Cover for the rear lower half of an indoor robot, 150 a year, with little money for tools. Datum: middle of the lower rim under the axle; y rear, z up, mm.

- Outline flush with its neighbours: 520 wide, back at y = 265, corners R110.
- The front half has the same outline and meets it at y = 0.
- It slides on from the rear. Its top edge enters a gap from z = 122 to 126 under a waist that is 470 wide and ends at y = 240 with R85 corners, and must stay hidden there.
- M4 nuts behind each side wall at y = 14, z = 43 and 99; screw heads flush.
- A hatch, 224 wide with its top at z = 107 and R6 corners, closes an opening in the back.
- Ultrasonic sensors at x = ±133, z = 19: two 9.9 mm heads each, 12 apart.
- Knocks from trolleys and feet.

Front and rear halves share one outline, so I form them as a single tub and part it at the axle. One tool then makes both covers, which suits the small tooling budget. ABS forms well and takes knocks.

The wall is 3 mm and leans 1 degree to leave the tool. The tub's flat top becomes a flange 3 mm thick, which enters the 4 mm gap with 1 mm of play. It reaches 9 mm in under the waist, so its cut edge is hidden.

The parting cut leaves 1 mm between the halves. Two countersunk M4 holes in each side wall take the screws flush.

The hatch opening is 226 mm wide and open at the bottom, 1 mm clear of the hatch at its sides and top. The sensor holes are 10.5 mm, which leaves a 1.5 mm web between the two of a pair.

The model, in CadQuery:

```python
"""Rear shell."""

import math
import cadquery as cq

WIDTH, LENGTH, CORNER = 520, 530, 110
WALL = 3
EDGE = 3
INNER_EDGE = 1.2
DRAFT = 1  # the upright walls lean so far, to leave the forming tools
LEAN = math.tan(math.radians(DRAFT))
LOWER_Z, LOWER_TOP = 62, 187
WAIST_WIDTH, WAIST_FRONT = 470, -138
WAIST_BACK, WAIST_TAIL = 240, 85
SEAM_GAP = 1
SHELL_LAP = 9
SEAM_Y = 14
SEAM_HOLES = (18, 74)
SONAR_Z, SONAR_X = 81, 133
SMALL_SONAR = (10.5, 12)  # hole, pitch; a web stays between the two holes
HATCH_WIDTH = 224
HATCH_TOP = 169
HATCH_GAP = 1
HATCH_CORNER = 6
DECK_TOP = LOWER_TOP - WALL
DECK_T = 5
DECK_Z = DECK_TOP - DECK_T
CLEAR = {3: 3.4, 4: 4.5, 5: 5.5, 6: 6.6, 8: 9}
SUNK = {size: (CLEAR[size], 2.24 * size) for size in CLEAR}  # diameters for ISO 10642 heads


def side_x(z):
    """How far the inside of the lower shell's side stands from the middle at that height."""
    return WIDTH / 2 - WALL - (z - LOWER_Z) * LEAN


SEAM_LEVELS = [DECK_Z - drop for drop in SEAM_HOLES]


def plan(inset):
    """The robot's outline from above, drawn in by inset."""
    return (
        cq.Sketch()
        .rect(WIDTH - 2 * inset, LENGTH - 2 * inset)
        .vertices()
        .fillet(CORNER - inset)
    )


def tub(outline, height, edge):
    """A drafted body from its outline at the rim up to its rounded bottom."""
    return (
        cq.Workplane("XY")
        .placeSketch(outline)
        .extrude(height, taper=DRAFT)
        .faces(">Z")
        .edges()
        .fillet(edge)
    )


def on_side(s, y, z, out=0):
    """A plane on the inside of the lower shell's left (-1) or right (1) wall, with +z outward."""
    lean = math.radians(DRAFT)
    normal = cq.Vector(s * math.cos(lean), 0, math.sin(lean))
    origin = cq.Vector(s * side_x(z), y, z - LOWER_Z) + normal * out
    return cq.Plane(origin=origin, xDir=(0, 1, 0), normal=normal)


high = LOWER_TOP - LOWER_Z

waist = (
    cq.Workplane("XY", origin=(0, (WAIST_FRONT + WAIST_BACK) / 2, 0))
    .rect(WAIST_WIDTH - 2 * SHELL_LAP, WAIST_BACK - WAIST_FRONT - 2 * SHELL_LAP)
    .extrude(high)
    .edges("|Z")
    .edges(">Y")
    .fillet(WAIST_TAIL - SHELL_LAP)
)

front = (
    cq.Workplane("XY")
    .box(2 * WIDTH, LENGTH, 4 * high)
    .translate((0, (SEAM_GAP - LENGTH) / 2, 0))
)

hole, pitch = SMALL_SONAR
sonars = (
    cq.Workplane("XZ", origin=(0, LENGTH / 2, 0))
    .pushPoints(
        [
            (x + dx, SONAR_Z - LOWER_Z)
            for x in (-SONAR_X, SONAR_X)
            for dx in (-pitch / 2, pitch / 2)
        ]
    )
    .circle(hole / 2)
    .extrude(10)
)

hatch = (
    cq.Workplane("XZ", origin=(0, LENGTH / 2, 0))
    .rect(HATCH_WIDTH + 2 * HATCH_GAP, 2 * (HATCH_TOP + HATCH_GAP - LOWER_Z))
    .extrude(10)
    .edges("|Y")
    .fillet(HATCH_CORNER + HATCH_GAP)
)

shell = (
    tub(plan(0), high, EDGE)
    .cut(tub(plan(WALL), high - WALL, INNER_EDGE))
    .cut(waist)
    .cut(front)
    .cut(sonars)
)

for s in (-1, 1):
    for z in SEAM_LEVELS:
        shell = (
            shell.copyWorkplane(cq.Workplane(on_side(s, SEAM_Y, z, WALL)))
            .pushPoints([(0, 0)])
            .cskHole(*SUNK[4], 90, depth=2 * WALL)
        )

result = shell.cut(hatch)
```
